A hair straightener's heated plate must give by 1 mm and rock, without passing its heat to the shell. The carrier holds it. In mm, x is from the plate's middle, z from its working face.

- Plate: 90 x 24, 230 °C. T rails on its back: lips 4.2 to 7.8 off centre, z 4.6 to 5.6.
- Keep in place lengthways: a wrapped heater (x -38 to 35.5, top z 3.0) and two spring clamps, 22.8 long, at x ±22.5.
- Cover a fuse 19 long (top z 8.8) at x 0, and press a pad on a sensor (top z 3.2) at x 41.8. Leads leave rearward.
- Two silicone tubes, 6.4 x 3 bore, at x ±30, bear on the shell's roof at z 13.4.
- Outward stops: a ledge at z 3.5 behind x -45.4, and a pocket 5 wide, floor z 6.5, from x 46.9 to 49.2.
- Side guides 18.7 apart above z 4.7; bulkhead at x -47. Close the gap ahead of the plate to hair.
- 10 N on the plate, 40 N in a hard squeeze; 100,000 a year.

Everything near the plate gathers on this piece, so it is moulded, in PPS-GF40 with 1.2 mm walls. Long spells at 230 °C are near that plastic's limit and need an ageing test.

Four hooks catch 0.7 mm under the rails. Each sits at the middle of a 40 mm stretch of side wall that a slot frees from the floor. Springing it 0.7 mm strains it by 24 x 0.7 x 0.6 / 40² = 0.6%. The mould reaches the hooks through the same slots.

The end walls leave 0.3 mm at each end of the plate, which grows about 0.43 mm in all. Pins between the rails keep heater and clamps in place, with 0.5 mm to spare.

A raised ridge forms the groove for the leads and the chamber over the fuse. Pegs of 3.45 mm grip the silicone tubes and end 1 mm short of the roof, which limits the float. A tab in front and the rear edge catch the carrier on its way out, and a thin crescent covers the gap ahead of the plate.

The model, in CadQuery:

```python
"""Plate carrier. Floats with the plate, and keeps heater, clamps, fuse and thermistor in their places; pegs carry the pads.

Here x runs from the straightener's pivot, so the plate's middle is at x 173.7; z runs from the plate's working face.
"""

import cadquery as cq

DRAFT, PLAY = 0.7, 0.2
WALL = 1.6
RIM, BACK = 3.5, 15
BULKHEAD_X = 126.7
PLATE_X = 128.7
PLATE_L = 90
PLATE_END, PLATE_MID = PLATE_X + PLATE_L, PLATE_X + PLATE_L / 2
PLATE_T = 1.4
RAIL_Y = 5.5
RAIL_LIP = 1.3
RAIL_TOP = 5.6
HEATER, FILM = (70, 10, 1.3), 0.15  # stock MCH element
WIRE_D = 1.1
HEATER_BACK = PLATE_T + 2 * FILM + HEATER[2]
HEATER_X = PLATE_MID - HEATER[0] / 2
SLEEVE_X = (HEATER_X - 3, HEATER_X + HEATER[0] + 0.5)
SHIM_T = 0.4
FUSE_D = 4
FUSE_L = 19
FUSE_Z = HEATER_BACK + SHIM_T + FILM + FUSE_D / 2
FUSE_TOP = FUSE_Z + FUSE_D / 2 + WIRE_D + FILM
SENSOR_X, SENSOR = PLATE_END - 3.2, (6, 3, 1.8)
PLATE_GAP, HEATER_GAP = 0.3, 0.5  # at each end
CLAMP_FLAT = 6
CLAMP_WING = 8.2
CLAMP_PITCH = 45
CLAMPS_X, CLAMP_REACH = (PLATE_MID - CLAMP_PITCH / 2, PLATE_MID + CLAMP_PITCH / 2), CLAMP_FLAT / 2 + CLAMP_WING + 0.2
CRESCENT_X, CRESCENT_R, CRESCENT_W, CRESCENT_Z = 222.5, 20, 21.6, (1.2, 3.2)
CARRIER_T, CARRIER_HALF, TAB_HALF, FLOAT = 1.2, 9.2, 2.3, 1
TAB_X = CRESCENT_X
TAB_Z = 6.5
HOOKS_X, HOOK_L, HOOK_SPAN, HOOK_Y, HOOK_Z = (PLATE_MID - 22, PLATE_MID + 22), 6, 40, 7.1, 4.4
CARRIER_X = BULKHEAD_X + PLAY
CARRIER_END = PLATE_END + PLATE_GAP + 1
CARRIER_TOP = RAIL_TOP + CARRIER_T
GROOVE_HALF, GROOVE_TOP, PAD_POCKET = 2.8, 8.8, 7
GROOVE_ROOF = GROOVE_TOP - CARRIER_T
PADS_X = (PLATE_MID - 30, PLATE_MID + 30)
PEG_D = 3.45


def blocks(points, length, width, z0, z1, taper=DRAFT):
    """Blocks from z0, narrowing by the draft toward z1."""
    return cq.Workplane("XY", origin=(0, 0, z0)).pushPoints(points).rect(length, width).extrude(z1 - z0, taper=taper)


def bars(x0, x1, y0, y1, z0, z1, taper=DRAFT):
    """A block from y0 to y1 on each side of the arm; one block across the middle if y0 is 0."""
    middles = [(y0 + y1) / 2, -(y0 + y1) / 2] if y0 else [0]
    return blocks([((x0 + x1) / 2, y) for y in middles], x1 - x0, y1 - y0 if y0 else 2 * y1, z0, z1, taper)


def posts(points, d, z0, z1, taper=DRAFT):
    return cq.Workplane("XY", origin=(0, 0, z0)).pushPoints(points).circle(d / 2).extrude(z1 - z0, taper=taper)


def hook(x):
    """A pair of hooks, one on each side wall."""
    return (
        cq.Workplane("YZ", origin=(x, 0, 0))
        .polyline([(wall, RIM), (wall, HOOK_Z), (HOOK_Y, HOOK_Z), (HOOK_Y, HOOK_Z - 0.2)])
        .close()
        .extrude(HOOK_L / 2, both=True)
        .mirror("XZ", union=True)
    )


def hook_window(x):
    """Slots that let the carrier's side walls spring, and through which the mould reaches the hooks."""
    return bars(x - HOOK_SPAN / 2, x + HOOK_SPAN / 2, CARRIER_HALF - 2 * CARRIER_T, CARRIER_HALF - CARRIER_T, CARRIER_TOP, HOOK_Z, taper=0)


def probe_groove():
    """The groove for the leads, the chamber over the fuse, and the pocket for the sensor's pad."""
    return (
        bars(CARRIER_X, SENSOR_X, 0, GROOVE_HALF, RAIL_TOP, GROOVE_ROOF, taper=0)
        .union(blocks([(PLATE_MID, 0)], FUSE_L + 2, 2 * GROOVE_HALF, RAIL_TOP, FUSE_TOP + 0.1, taper=0))
        .union(posts([(SENSOR_X, 0)], PAD_POCKET, RAIL_TOP, GROOVE_ROOF, taper=0))
    )


def end_stops(x0, x1, z):
    """Pins that reach down between the plate's rails, before and behind what lies from x0 to x1."""
    before, behind = [
        bars(x - 1, x + 1, RAIL_Y - RAIL_LIP - 1.3, RAIL_Y - RAIL_LIP - 0.2, RAIL_TOP, z)
        for x in (x0 - HEATER_GAP - 1, x1 + HEATER_GAP + 1)
    ]
    return before.union(behind)


front, wall, ridge = PLATE_END + PLATE_GAP, CARRIER_HALF - CARRIER_T, GROOVE_HALF + CARRIER_T
carrier = (
    bars(CARRIER_X, CARRIER_END, 0, CARRIER_HALF, RAIL_TOP, CARRIER_TOP, taper=0)
    .union(bars(CARRIER_X, CARRIER_END, wall, CARRIER_HALF, RAIL_TOP, RIM, taper=0))
    .union(bars(CARRIER_X, PLATE_X - PLATE_GAP, RAIL_Y - RAIL_LIP, wall, RAIL_TOP, RIM, taper=0))
    .union(bars(front, CARRIER_END, 0, CARRIER_HALF, CRESCENT_Z[1], RAIL_TOP, taper=0))
    .union(bars(CARRIER_END - 0.5, TAB_X, 0, TAB_HALF, TAB_Z, TAB_Z + CARRIER_T))
)
for x in HOOKS_X:
    carrier = carrier.union(hook(x))
for x in HOOKS_X:
    carrier = carrier.cut(hook_window(x))
carrier = carrier.union(end_stops(*SLEEVE_X, PLATE_T + 0.4))
for x in CLAMPS_X:
    carrier = carrier.union(end_stops(x - CLAMP_REACH, x + CLAMP_REACH, HEATER_BACK + SHIM_T + 0.4))
carrier = (
    carrier.union(bars(CARRIER_X, SENSOR_X, 0, ridge, CARRIER_TOP, GROOVE_TOP, taper=0))
    .union(blocks([(PLATE_MID, 0)], FUSE_L + 2 + 2 * CARRIER_T, 2 * ridge, GROOVE_TOP, FUSE_TOP + 0.1 + CARRIER_T, taper=2))
    .union(posts([(SENSOR_X, 0)], PAD_POCKET + 2 * CARRIER_T, CARRIER_TOP, GROOVE_TOP, taper=0))
    .cut(probe_groove())
    .union(bars(SLEEVE_X[1] + HEATER_GAP, SLEEVE_X[1] + HEATER_GAP + 2, SENSOR[2] / 2 + PLAY, GROOVE_HALF + 0.3, GROOVE_ROOF, PLATE_T + 0.4))
    .union(posts([(SENSOR_X, 0)], PEG_D, GROOVE_ROOF, PLATE_T + SENSOR[2] + FLOAT))
    .union(posts([(x, 0) for x in PADS_X], PEG_D, GROOVE_TOP, BACK - WALL - FLOAT))
)

# The disc is turned so that its seam lies outside the crescent.
crescent_mid = CRESCENT_X - CRESCENT_R
crescent = (
    posts([(crescent_mid, 0)], 2 * CRESCENT_R, *CRESCENT_Z[::-1])
    .rotate((crescent_mid, 0, 0), (crescent_mid, 0, 1), 180)
    .intersect(blocks([(front + 5, 0)], 10, CRESCENT_W, *CRESCENT_Z[::-1]))
)

result = carrier.union(crescent)
```
